- One of two equal arms that carry a robot's drive wheel unit; four a year.
- Datum: the axis of a rubber spring element, whose 18 mm core drives the arm. The core's end has two M6 threads 12 mm apart, on a line turned 25 degrees upward from the arm's own line.
- Far end: 110 mm away, a hardened 18 mm pin in a bronze bush, 20 mm outside, 14 mm long, with a 1 mm flange. Between the wheel unit and the pin's head there are 16 mm for arm and flange together.
- Travel must end softly about 9 degrees each way. A fixed rubber buffer, 14 mm in diameter, crosses the arm's plane 45 mm from the datum on its centre line.
- Loads: 310 N upward at the pin in a bump, 21 Nm twisting the arm in a hard turn.
- Outdoors, with grit and dust.

The buffer lies on the arm's centre line, so I let it stand inside the arm. A 28 mm round window leaves 7 mm of play each way, which at 45 mm radius is 8.9 degrees. One buffer thus stops both directions.

The arm is 14 mm thick. That supports the whole bush and, with the flange, leaves 1 mm of the 16 mm as side play. It is milled from 6061, with a 20 mm end radius at the element and 15 mm round the bush.

The window is the weak place, as only 4 mm of metal remains above and below it. A twist of 21 Nm pushes these bridges in opposite directions with 21 / 0.032 = 656 N. Over half the window's width that is 9.2 Nm on 4 × 14² / 6 = 131 mm³, about 70 MPa. The alloy yields near 276.

The bush bore has a lead-in on both faces, so the bush can be pressed in from either side.

The model, in OpenSCAD:

```openscad
// Swing arm.

$fn = 96;

LEAD_IN = 0.5;
EAR_R = 15;
BIG_ELEMENT = [32, 80, 18, 12, 6];
WHEEL_TWIST = 5;
FITTED = 0.2;
ARM_L = 110;
ARM_DROP = 20;
ARM_T = 14;
ARM_BIG_R = 20;
ARM_WINDOW_AT = 45;
ARM_WINDOW_D = 28;
ARM_BUSH = [18, 20, 14, 26];

eps = 0.01;

function polar(radius, angle) = [radius * cos(angle), radius * sin(angle)];

function element_holes(pitch, slope) = [for (k = [0, 180]) polar(pitch / 2, slope + k)];

ARM_HOLES = element_holes(BIG_ELEMENT[3], ARM_DROP + WHEEL_TWIST);

// Two round ends joined by their tangents; the big end lies on the origin.
module lever(big, small, length) {
    hull() {
        circle(big);
        translate([length, 0]) circle(small);
    }
}

module arm_outline() {
    lever(ARM_BIG_R, EAR_R, ARM_L);
}

// A hole through the arm.
module hole(d) {
    translate([0, 0, -eps]) cylinder(d = d, h = ARM_T + 2 * eps);
}

// A 45 degree lead-in, widest at z = 0.
module lead_in(d) {
    translate([0, 0, -LEAD_IN - eps])
        cylinder(r1 = d / 2 - eps, r2 = d / 2 + LEAD_IN + eps, h = LEAD_IN + 2 * eps);
}

// A bore through the arm with a lead-in at each face.
module seat(d) {
    hole(d);
    mirror([0, 0, 1]) lead_in(d);
    translate([0, 0, ARM_T]) lead_in(d);
}

difference() {
    linear_extrude(ARM_T) arm_outline();
    for (p = ARM_HOLES)
        translate(p) hole(6 + FITTED);
    translate([ARM_WINDOW_AT, 0]) hole(ARM_WINDOW_D);
    translate([ARM_L, 0]) seat(ARM_BUSH[1]);
}
```
